- Keeps a small toothed belt from running off the open end of its pulley, and holds that pulley on its shaft.
- Pulley: 15 teeth of 5 mm pitch, 22.7 mm over the tips, flat end face, 8 mm bore with a 3 mm keyway.
- Belt: its back stands 1.7 mm above the tips.
- Shaft: ends 0.5 mm inside the pulley's end face, with an M3 thread on its axis, tightened to 1 N m.
- At two of the three places a plastic cover lies close outside, so no screw head may stand out.
- Three per robot arm, 3,000 a year.

At 3,000 a year a flat disc is the cheapest shape that does both jobs. It is laser cut from DC01 sheet, then drilled and countersunk, tumbled so that its edge does not cut the belt, and zinc plated.

The disc is 26.7 mm across, which puts its edge 2 mm above the tips and 0.3 above the belt's back.

The thickness comes from the screw. A countersink for M3 is 1.7 mm deep, so 2.5 mm leaves 0.8 of plain hole below it and the head lies flush. At 1 N m the screw pulls about 1 / (0.2 × 0.003) = 1.7 kN. Round the 8 mm bore that shears π × 8 × 2.5 = 63 mm² at 27 MPa, which soft steel carries easily. Because the shaft ends short, all of this force clamps the pulley, and no separate end washer is needed.

The part in FreeCAD (millimetres):

```python
"""Wrist pulley rim."""

import math

import FreeCAD as App
import Part
from FreeCAD import Vector

CLEAR = {3: 3.4, 4: 4.5, 5: 5.5, 6: 6.6, 8: 9, 10: 12}
SINK = {3: 6.8, 4: 9}  # countersinks for ISO 10642
END_SCREW = {8: 3, 14: 4, 19: 5}
BELT_PITCH = 5
PITCH_LINE = 0.57
TEETH = 15
BORE = 8
RIM = 2.5
RIM_PROUD = 2

tip_radius = round(TEETH * BELT_PITCH / math.tau - PITCH_LINE, 2)
rim = Part.makeCylinder(tip_radius + RIM_PROUD, RIM)

# Under the covers, the end screws are sunk.
m = END_SCREW[BORE]
r = CLEAR[m] / 2
sink = SINK[m]
profile = Part.makePolygon([
    Vector(0, 0, -0.5),
    Vector(r, 0, -0.5),
    Vector(r, 0, RIM + r - sink / 2),
    Vector(sink / 2 + 2, 0, RIM + 2),
    Vector(0, 0, RIM + 2),
    Vector(0, 0, -0.5),
])
end_screw = Part.Face(profile).revolve(Vector(0, 0, 0), Vector(0, 0, 1), 360)

result = rim.cut(end_screw)
Part.show(result)
```
